- Covers the motor of a robot arm's first joint and carries the second joint at right angles to it.
- Datum: the first joint's adapter face, z = 0, on its axis.
- Adapter: pilot Ø51.2 × 1.5; eight M2 fixing screws on Ø59, with eight other M2 heads between them. A Ø2.5 dowel stands 2.5 mm out on the same circle, 56.25° clockwise from the second joint as seen from the motor's end.
- Motor: Ø22, reaching z = 46.5. Its lead has a plug 5 × 2.5 mm.
- Second joint: axis at z = 27.5, output face 33.5 from the first axis. It has a recess Ø38 × 2.5 with six blind M3 threads on Ø30 and a dowel hole. Screw heads fill its middle, Ø22.5 × 3.
- 14 N·m about either axis. At launch, 44 N·m of tilt on the second joint.
- Vacuum, dust.
- Three a year.

The second joint's threads are blind, so its screws must come from inside this part. That shapes the whole piece.

It starts as a closed cup of 7075-T6: Ø53 outside, 1.5 mm wall, 49 mm high, which leaves 1 mm above the motor. A Ø38 boss stands on its side and reaches 36 mm from the cup's axis, so only the inside is turned; the outside is milled from the solid, together with the boss. The boss enters the second joint's recess and centres it, and a shallow bore in its end clears the screw heads there.

Six Ø6.8 holes run from the far wall, across the cup, to seats in the boss. The fitter drives the M3 screws through them before the motor goes in. A cover over the far wall then keeps dust out, with four M2 threads to hold it.

Under 44 N·m the farthest M3 sees roughly 0.5 kN. A Ø7 hole passes the motor's plug, and a small one takes a breather.

The part in FreeCAD (millimetres):

```python
"""Shoulder housing. Covers the motor of J1, the first joint; its boss is the pilot of J2, the second. A driver reaches the six screws through holes in the far wall.
Here z runs along J1 from its output face, so the adapter's face lies at z = 62.5; +x points to J2."""

import math
import FreeCAD as App
import Part
from FreeCAD import Vector

J1_TO_J2 = 90  # along J1, from its output face
J2_RISE = 33.5  # output face of J2 above J1
RANGES = ((0, 90), (-90, 90), (-225, 45))
CLEAR = {2: 2.4, 2.5: 2.9, 3: 3.4, 4: 4.5}
COUNTERBORE = {2: 4.2, 2.5: 5, 3: 6, 4: 8}
PILOT_PLAY = 0.04  # comes off each spigot
LEAD_IN = 0.3
DOWEL_TIGHT, DOWEL_SLIP, DOWEL_DEPTH = 2.48, 2.53, 5
OUTPUT_PILOT_R = 19
OUTPUT_PILOT_H = 2.5
OUTPUT_PCD = 30
OUTPUT_N = 6
OUTPUT_START = 15
OUTPUT_DOWEL_AT = 105
DOG_AT = 11.25
DOG_HALF = 10.5
FLANGE_R, FLANGE_PCD, FLANGE_N = 33, 59, 16
FLANGE_DOWEL_AT = 78.75
LUG_HALF = 9
OVERTRAVEL = 3  # degrees from the end of a range to its hard stop
LUG_AT = -11.25
DOG_TO_LUG = DOG_HALF + LUG_HALF + OVERTRAVEL
END_TURN = LUG_AT - DOG_TO_LUG - DOG_AT  # a joint's output angle at one end of its range
ADAPTER_TOP, ADAPTER_PILOT_R, ADAPTER_PILOT_H = 62.5, 25.6, 1.5
CORNER_R, CORNER_WALL, CORNER_FLANGE_TOP, CORNER_BLEND = 26.5, 1.5, 65, 0.6
TUBE_AXIS, CORNER_ABOVE = 93.5, 18  # added, they give the height of the cup's top
LEAD_HOLE_D = 7
LEAD_HOLE_Z = 102
BREATHER_Z = 80
BOSS_TOP = J2_RISE + OUTPUT_PILOT_H  # the shoulder housing's boss, which carries J2
BOSS_SEAT, DRIVER_HOLE, KEY_SLOT_W, KEY_SLOT_FLOOR, HEAD_ROOM_R, HEAD_ROOM_DEPTH = 28, 6.8, 4.6, 27.2, 11.8, 3.5
ACCESS_SCREWS = [(180 + a, z) for a in (-40, 40) for z in (-14.5, 14.5)]
YZ = App.Rotation(Vector(0, 1, 0), Vector(0, 0, 1), Vector(1, 0, 0), "ZXY")  # local x along y, local z along x


def polar(r, angle):
    return r * math.cos(math.radians(angle)), r * math.sin(math.radians(angle))


def circle(pcd, n, start=0):
    return [polar(pcd / 2, start + k * 360 / n) for k in range(n)]


def radial(angle):
    """The plane for holes that point outward at an angle."""
    return App.Placement(Vector(0, 0, 0), App.Rotation(Vector(0, 0, 1), angle) * YZ)


def holes(shape, points, d, start, end, plane=App.Placement()):
    """Holes along the plane's normal, from start to end."""
    tools = [Part.makeCylinder(d / 2, abs(end - start), Vector(x, y, min(start, end))).transformed(plane.toMatrix())
             for x, y in points]
    return shape.cut(tools)


def spigot(r):
    return r - PILOT_PLAY / 2


FLANGE_HOLES = circle(FLANGE_PCD, FLANGE_N)
LINK_HOLES, MODULE_HOLES = FLANGE_HOLES[::2], FLANGE_HOLES[1::2]  # for this part's screws; for the adapter's own
J1_CLOCK = 225  # J1 is built in turned by this, and its flange dowel with it
SPOOL_TURN = (END_TURN + RANGES[0][0], END_TURN + RANGES[1][0], END_TURN - RANGES[2][1])
CORNER_DOWEL_AT = (FLANGE_DOWEL_AT + J1_CLOCK, FLANGE_DOWEL_AT - 180, FLANGE_DOWEL_AT)
LEAD_HOLE_AT, BREATHER_AT = (-112.5, -70, 70), (112.5, -112.5, 112.5)
BOSS_PLANE = App.Placement(Vector(0, 0, J1_TO_J2), YZ)  # through J1's axis, parallel to J2's output face
BOSS_HOLES = circle(OUTPUT_PCD, OUTPUT_N, OUTPUT_START + SPOOL_TURN[1])
BOSS_DOWEL = [polar(OUTPUT_PCD / 2, OUTPUT_DOWEL_AT + SPOOL_TURN[1])]


def motor_cover(top):
    """The half section of the closed cup."""
    bore, step = CORNER_R - CORNER_WALL, ADAPTER_TOP + ADAPTER_PILOT_H + 0.2
    corners = [
        (CORNER_R, CORNER_FLANGE_TOP + CORNER_BLEND), (CORNER_R, top),
        (0, top), (0, top - CORNER_WALL), (bore, top - CORNER_WALL), (bore, step), (ADAPTER_PILOT_R, step),
        (ADAPTER_PILOT_R, ADAPTER_TOP + LEAD_IN), (ADAPTER_PILOT_R + LEAD_IN, ADAPTER_TOP),
        (FLANGE_R - LEAD_IN, ADAPTER_TOP), (FLANGE_R, ADAPTER_TOP + LEAD_IN),
        (FLANGE_R, CORNER_FLANGE_TOP), (CORNER_R + CORNER_BLEND, CORNER_FLANGE_TOP),
    ]
    points = [Vector(r, 0, z) for r, z in corners]
    inset = CORNER_BLEND * (1 - math.sqrt(0.5))
    blend = Part.Arc(points[-1], Vector(CORNER_R + inset, 0, CORNER_FLANGE_TOP + inset), points[0])
    return Part.Face(Part.Wire(Part.makePolygon(points).Edges + [blend.toShape()]))


def cover_holes(shape, joint):
    """The flange takes eight screws and lets the heads of the module's own eight through. A breather vents cover and joint."""
    shape = holes(shape, LINK_HOLES, CLEAR[2], ADAPTER_TOP, CORNER_FLANGE_TOP)
    shape = holes(shape, MODULE_HOLES, COUNTERBORE[2], ADAPTER_TOP, CORNER_FLANGE_TOP)
    shape = holes(shape, [polar(FLANGE_PCD / 2, CORNER_DOWEL_AT[joint])], DOWEL_SLIP, ADAPTER_TOP, CORNER_FLANGE_TOP)
    shape = holes(shape, [(0, LEAD_HOLE_Z)], LEAD_HOLE_D, 0, CORNER_R + 1, radial(LEAD_HOLE_AT[joint]))
    return holes(shape, [(0, BREATHER_Z)], 3, 0, CORNER_R + 1, radial(BREATHER_AT[joint]))


top = TUBE_AXIS + CORNER_ABOVE
boss = Part.makeCylinder(spigot(OUTPUT_PILOT_R), BOSS_TOP, Vector(0, 0, J1_TO_J2), Vector(1, 0, 0))
boss = boss.makeChamfer(LEAD_IN, [e for e in boss.Edges if e.CenterOfMass.x > BOSS_TOP - 0.01])
boss = holes(boss, [(0, 0)], 2 * CORNER_R - CORNER_WALL, ADAPTER_TOP, top)  # the boss starts halfway into the cup's wall
cup = motor_cover(top).revolve(Vector(0, 0, 0), Vector(0, 0, 1), 360)
housing = cup.fuse(boss).removeSplitter()

housing = holes(housing, BOSS_HOLES, DRIVER_HOLE, -CORNER_R, BOSS_SEAT, BOSS_PLANE)
housing = holes(housing, BOSS_HOLES, CLEAR[3], 0, BOSS_TOP, BOSS_PLANE)
housing = holes(housing, BOSS_DOWEL, DOWEL_TIGHT, BOSS_TOP, BOSS_TOP - DOWEL_DEPTH, BOSS_PLANE)
housing = holes(housing, [(0, 0)], 2 * HEAD_ROOM_R, BOSS_TOP - HEAD_ROOM_DEPTH, BOSS_TOP, BOSS_PLANE)
# lets the key through to the flange screw below the boss
key_slot = Part.makeBox(BOSS_TOP, KEY_SLOT_W, 2 * OUTPUT_PILOT_R + 2,
                        Vector(KEY_SLOT_FLOOR, -KEY_SLOT_W / 2, J1_TO_J2 - OUTPUT_PILOT_R - 1))
housing = housing.cut(key_slot)
for angle, z in ACCESS_SCREWS:
    housing = holes(housing, [(0, J1_TO_J2 + z)], 2, 0, CORNER_R + 1, radial(angle))
housing = cover_holes(housing, 0)

result = housing.removeSplitter()
Part.show(result)
```
